This piece joins the chassis of a mobile robot to the cabinet and load deck above. Positions are from its centre, lengthwise first. Below, four 70 mm square pads at (±195, ±185) have M8 threads on 50 mm squares. Above, four feet, 104 mm square, stand at (±322, ±260), and M10 screws come down through them at (±285, ±232) and (±359, ±232), reaching 14 mm below the feet. Each cabinet leg brings 1.7 kN down at (±340, ±280). Battery, straps and drives must lift out from below through the area from −342 to 247 lengthwise and 124 each side. The edge is visible and may be touched, and must stay inside 890 × 710 mm. Mass is limited to 20 kg; 150 are built a year.

The legs stand outside the pads, so this is a plate in bending with a large hole in it. At 15 mm thick it would weigh 49 kg in steel; in aluminium 6061-T6 it weighs 17.

The outline is 860 × 680 mm with 90 mm corners. The opening is 605 × 270 mm with 30 mm corners, just over what has to pass. That leaves a band 205 mm wide on each side. Across the outer M8 holes, the leg's 1.7 kN at 120 mm gives about 205 N m. With the two countersinks taken off, the section sees 32 MPa.

The thickness also gives the M10 screws 14 mm of thread in the plate itself. Sixteen countersunk M8 screws hold it to the pads. It is laser cut, its edges broken on a router, then drilled and tapped in a jig and powder coated.

CAD program (CadQuery, mm):

```python
"""Waist plate."""

import cadquery as cq

BODY_L, BODY_W, CORNER_R = 860, 680, 90
WAIST_T = 15
POST_PITCH = 50
POSTS = [(x, y) for x in (-195, 195) for y in (-185, 185)]
BAY = (-350, 255, 135)
SHOE_BOLTS = [(i * x, k * 232) for i in (-1, 1) for k in (-1, 1) for x in (285, 359)]
CLEAR = {2.5: 2.9, 3: 3.4, 4: 4.5, 5: 5.5, 6: 6.6, 8: 9, 10: 11}
SINK = {5: 11.3, 8: 18}


def square_of(w, h=None, at=(0, 0)):
    return [(at[0] + i * w / 2, at[1] + k * (h or w) / 2) for i in (-1, 1) for k in (-1, 1)]


def post_screws():
    return [spot for post in POSTS for spot in square_of(POST_PITCH, at=post)]


bay = (
    cq.Workplane("XY")
    .center((BAY[0] + BAY[1]) / 2, 0)
    .rect(BAY[1] - BAY[0], 2 * BAY[2])
    .extrude(WAIST_T)
    .edges("|Z")
    .fillet(30)
)

plate = (
    cq.Workplane("XY")
    .rect(BODY_L, BODY_W)
    .extrude(WAIST_T)
    .edges("|Z")
    .fillet(CORNER_R)
    .cut(bay)
    .faces(">Z")
    .workplane(origin=(0, 0, WAIST_T))
    .pushPoints(SHOE_BOLTS)
    .hole(10)
    .faces(">Z")
    .workplane(origin=(0, 0, WAIST_T))
    .pushPoints(post_screws())
    .cskHole(CLEAR[8], SINK[8], 90)
)

result = plate
```
